Under the table of a wafer aligner, a skirt surrounds the belt, lift and spindle. Two end covers are in place; we need the cover that closes each long side, one part for both. Datum: the plane of the end covers' side flanges, the middle between the end covers, and the table's underside.
- The flanges have M3 nuts 115 mm to each side of the middle, 9 and 103 mm below the table. The flanges' bends may stray by a few tenths.
- The end covers' lower edges are 109 mm below the table. The skirt stays open at the bottom for the air.
- Their outer faces are 243 mm apart.
- Posts of 15 mm diameter stand 2.5 mm inside the flange plane, 110 mm to one side of the middle and 100.5 mm to the other.
- The cover comes off sideways for yearly greasing and is handled with bare hands. It must not flap.
- 600 a year.

A flat sheet closes the side; the questions are stiffness and fit. The cover is laser cut and bent from 1 mm 5052 aluminium, which takes a bend with a 1 mm inside radius without cracking. It is 239 mm long and 108.5 mm high, and leaves 0.5 mm under the table so that it slides out sideways.

A plain sheet of this length would be limp along its upper edge. An 8 mm lip, turned inward, stiffens it. The lip would strike the posts, which begin 2.5 mm inside, so it is only 176 mm long. It ends 5 mm short of the nearer post. Because it is centred, the same part fits both sides.

Notches beside the lip, 1.5 mm wide and 2.5 mm deep, keep the sheet from tearing where the bend ends.

The four screw holes are 4 mm for M3, which gives 0.5 mm each way for the stray of the flanges. The outer edges are broken by 0.2 mm, as bare hands hold them. The lip's edges are broken by 0.2 mm as well, and its two free corners rounded by 1 mm: a hand meets the lip once the cover is off, and as the laser leaves it, its free edge would be 176 mm of sharp metal between two square corners.

CAD program (CadQuery, mm):

```python
"""Side cover. Its outer face lies on x = 0; the lip turns in between the posts.

The flange plane is x = 1, y = 0 is the middle between the end covers, and z = 0 is the cover's lower edge, 109 mm below the table.
"""

import cadquery as cq

RIGHT = (1, 0, 0)
REAR = (0, 1, 0)
SIDES = (-1, 1)
SHEET_CORNER_R, BEND_RELIEF = 1, 2.5  # a relief is so many sheet thicknesses deep
BASE_T = 10
LONG_POST_H = 265
TABLE_Z = BASE_T + LONG_POST_H
TOP_L = 241
COVER_T = 1
COVER_Z = 166
COVER_EDGE_BREAK = 0.2  # brushed onto the outlines of sheet and lip, which a hand meets
SKIRT_H = TABLE_Z - 0.5 - COVER_Z
COVER_LIP, COVER_LIP_L, COVER_RELIEF_W = 8, 176, 1.5  # stiffens the side cover's upper edge
SKIRT_SCREW_IN, SKIRT_SCREWS_Z = 6.5, (6, 100)  # from the end cover's outer face and its lower edge
SKIRT_SCREW_Y = TOP_L / 2 + COVER_T - SKIRT_SCREW_IN
SKIRT_HOLE = 4  # takes up the stray of both end covers' bends


def bent_angle(plane, leg_x, leg_y, t):
    """Section of a square bend with an inside radius of t; its outer corner lies on the plane's origin."""
    return (
        cq.Workplane(plane)
        .moveTo(0, leg_y)
        .lineTo(0, 2 * t)
        .tangentArcPoint((2 * t, 0), relative=False)
        .lineTo(leg_x, 0)
        .lineTo(leg_x, t)
        .lineTo(2 * t, t)
        .tangentArcPoint((t, 2 * t), relative=False)
        .lineTo(t, leg_y)
        .close()
    )


brushed = True

half, notch, relief = TOP_L / 2 - COVER_T, COVER_LIP_L / 2 + COVER_RELIEF_W, BEND_RELIEF * COVER_T

cover = (
    cq.Workplane("YZ")
    .center(0, SKIRT_H / 2)
    .rect(2 * half, SKIRT_H)
    .extrude(COVER_T)
    .edges("|X")
    .fillet(SHEET_CORNER_R)
)
if brushed:
    cover = cover.faces("|X").edges().chamfer(COVER_EDGE_BREAK)

lip_notch = (
    cq.Workplane("YZ")
    .center(0, SKIRT_H - relief / 2)
    .rect(2 * notch, relief)
    .extrude(COVER_T)
)
lip_plane = cq.Plane(origin=(0, -COVER_LIP_L / 2, SKIRT_H), xDir=RIGHT, normal=REAR)
lip = (
    bent_angle(lip_plane, COVER_LIP, relief, COVER_T)
    .extrude(COVER_LIP_L)
    .edges("|Z and >X")
    .fillet(SHEET_CORNER_R)
)
if brushed:  # the break runs on round the corners and along the lip's ends
    lip = lip.edges("|Y and >X").chamfer(COVER_EDGE_BREAK)
screw_holes = (
    cq.Workplane("YZ")
    .pushPoints([(j * SKIRT_SCREW_Y, z) for j in SIDES for z in SKIRT_SCREWS_Z])
    .circle(SKIRT_HOLE / 2)
    .extrude(COVER_T)
)

result = cover.cut(lip_notch).union(lip).cut(screw_holes)
```
